The screw turns slowly to draw a measuring carriage along at constant speed. Distances run rearward from the back face of the front bearing, in mm.

- Front bearing: bore 3, width 3, ahead of the datum.
- Rear bearing: the same size, from 27.5 to 30.5. The screw is located axially between the two.
- Nut: M4 x 0.5, 6 long; it works between 1 and 27.
- Coupling hub: bore 3, open from 36.7 to 40.7. An M2.5 set screw at 38.8 grips the screw and must not slip.
- Speed up to 120 rpm, both ways. Normal thrust 3 N; in a jam 25 N with 10 N mm of torque.
- Wobble and roughness of the thread would disturb the measurement.
- Light grease, indoor air. 2,000 a year.

Thread and both journals have to share one axis, so I turn the screw from one bar. Stainless 303 cuts cleanly and doesn't rust under a thin film of grease.

The thread fills the whole 27.5 mm between the bearings. Its ends form the shoulders that the inner rings bear on, so no collars or clips are needed, and the thread runs out into the smaller journals. The nut's path from 1 to 27 mm stays on full thread.

The journals are 3 mm in diameter. The front one is 3 mm long, just the bearing's width. The rear one runs on for 12.9 mm, through its bearing and 3.7 mm into the coupling. A flat over the last 4.5 mm, leaving 2.5 mm across, gives the set screw a seat. The jam load is small for this size: 25 N on the shoulder's 3.7 mm² is 7 MPa.

The model, in CadQuery:

```python
"""Feed screw."""

import cadquery as cq

OVERRUN = 1
SLIDE_FRONT = 31
BAY_FRONT = SLIDE_FRONT + OVERRUN
WEB_FRONT = 4.5
FEED_D = 4
FEED_END = -8.4
FLAT_L = 4.5
JOURNAL_D = 3
BEARING_W = 3
FLAT = 1
EDGE = 0.3


def round_bar(d, z0, z1, edge):
    """A round bar along z with both ends chamfered."""
    return (
        cq.Workplane("XY", origin=(0, 0, z0))
        .circle(d / 2)
        .extrude(z1 - z0)
        .faces("|Z")
        .edges()
        .chamfer(edge)
    )


shoulder, end = BAY_FRONT - WEB_FRONT, BAY_FRONT - FEED_END

# flat for the set screw
flat = cq.Workplane("XY", origin=(0, FLAT, end - FLAT_L)).box(
    FEED_D, FEED_D / 2 - FLAT, FLAT_L, centered=(True, False, False)
)

result = (
    round_bar(FEED_D, 0, shoulder, EDGE / 2)
    .union(round_bar(JOURNAL_D, -BEARING_W, end, EDGE))
    .cut(flat)
)
```
